On this side of the rover sit the emergency stop and the main switch, and it is also the side that opens for service. One panel, please.

Dimensions run from the rear post's centreline, forward, and from the deck's top, up. Three posts, each 30 wide, stand at 0, 161 and 434 mm. They accept M6 screws at any height. The panel must cover the edge of a 1 mm rear panel, which lies on the rear post's back face, and end level with the top of the lid at 194 mm.

Stop button and switch both have 22 mm threaded necks, held by a nut from inside, and reach 42 mm into the box. The button goes between the rear and middle posts, the switch between the middle and front ones. No rail supports the panel between posts. In a fright people strike the button with some 200 N; the panel mustn't stay bent. Dust is everywhere.

The blow on the stop button sets the thickness. Taken as a strip between two posts 161 mm apart, the panel sees 200 × 161/4 = 8 N m. Across the button's hole 172 mm of width is left. At 2 mm that gives 70 MPa and a deflection of about 2 mm. At 1 mm it would be 280 MPa, beyond the yield of 5052-H32, and the panel would stay bent.

So it is a flat 2 mm sheet, 465 x 194, laser-cut and powder coated. It runs from 16 mm behind the rear post's centreline, which covers the rear panel's edge, to the front post's outer edge.

Six 6.6 mm holes, at 50 and 148 mm height on each post, take M6 screws, so it comes off with one key. The 22.4 mm holes lie at 80 forward and 138 up for the stop, and at 310 and 128 for the switch.

CAD program (build123d, mm):

```python
"""Left panel. Metal, since the stop button is struck.

x runs forward, with the rear post's centreline at -250; y runs up, with the deck's top at 262; z = 0 is the outer face.
"""

from build123d import *

CLEAR = {2.2: 2.5, 2.9: 3.2, 3: 3.4, 4: 4.5, 5: 5.5, 6: 6.6, 6.35: 6.8, 8: 9}  # clearance hole of each screw
TOP_Z = 235
TOP_T = 3
RAIL = 20
DECK_T = 4
RAIL_Z = TOP_Z + TOP_T
DECK_Z = RAIL_Z + RAIL + DECK_T
BAR = 30
REAR_Y = -250
GANTRY_Y = -89
FRONT_Y = 184
BOX_TOP = 455
SKIN_T = 1
SHEET_T = 2
PANEL_SCREWS_Z = (312, 410)
STOP_AT, SWITCH_AT, BUTTON_D = (-170, 400), (60, 390), 22  # on the left side
BOX_Y = (REAR_Y - BAR / 2, FRONT_Y + BAR / 2)
Z = Vector(0, 0, 1)
ON_Z = (Align.CENTER, Align.CENTER, Align.MIN)


def block(x, y, z, mode=Mode.ADD):
    """A box from low to high on each axis; one number is a width about 0."""
    (x0, x1), (y0, y1), (z0, z1) = [sorted(v) if isinstance(v, tuple) else (-v / 2, v / 2) for v in (x, y, z)]
    with Locations((x0, y0, z0)):
        Box(x1 - x0, y1 - y0, z1 - z0, align=Align.MIN, mode=mode)


def bosses(points, way, d, length, mode=Mode.ADD):
    with Locations(*[Plane(p, z_dir=way) for p in points]):
        Cylinder(d / 2, length, align=ON_Z, mode=mode)


def holes(points, way, d, depth):
    bosses(points, way, d, depth, Mode.SUBTRACT)


SIDE_PANEL_SCREWS = [(y, z) for y in (REAR_Y, GANTRY_Y, FRONT_Y) for z in PANEL_SCREWS_Z]
screws = SIDE_PANEL_SCREWS
fittings = [(STOP_AT, BUTTON_D + 0.4), (SWITCH_AT, BUTTON_D + 0.4)]

with BuildPart() as panel:
    block((BOX_Y[0] - SKIN_T, BOX_Y[1]), (DECK_Z, BOX_TOP + SKIN_T), (0, SHEET_T))
    for at, d in [(p, CLEAR[6]) for p in screws] + fittings:
        holes([(*at, 0)], Z, d, SHEET_T)

result = panel.part
```
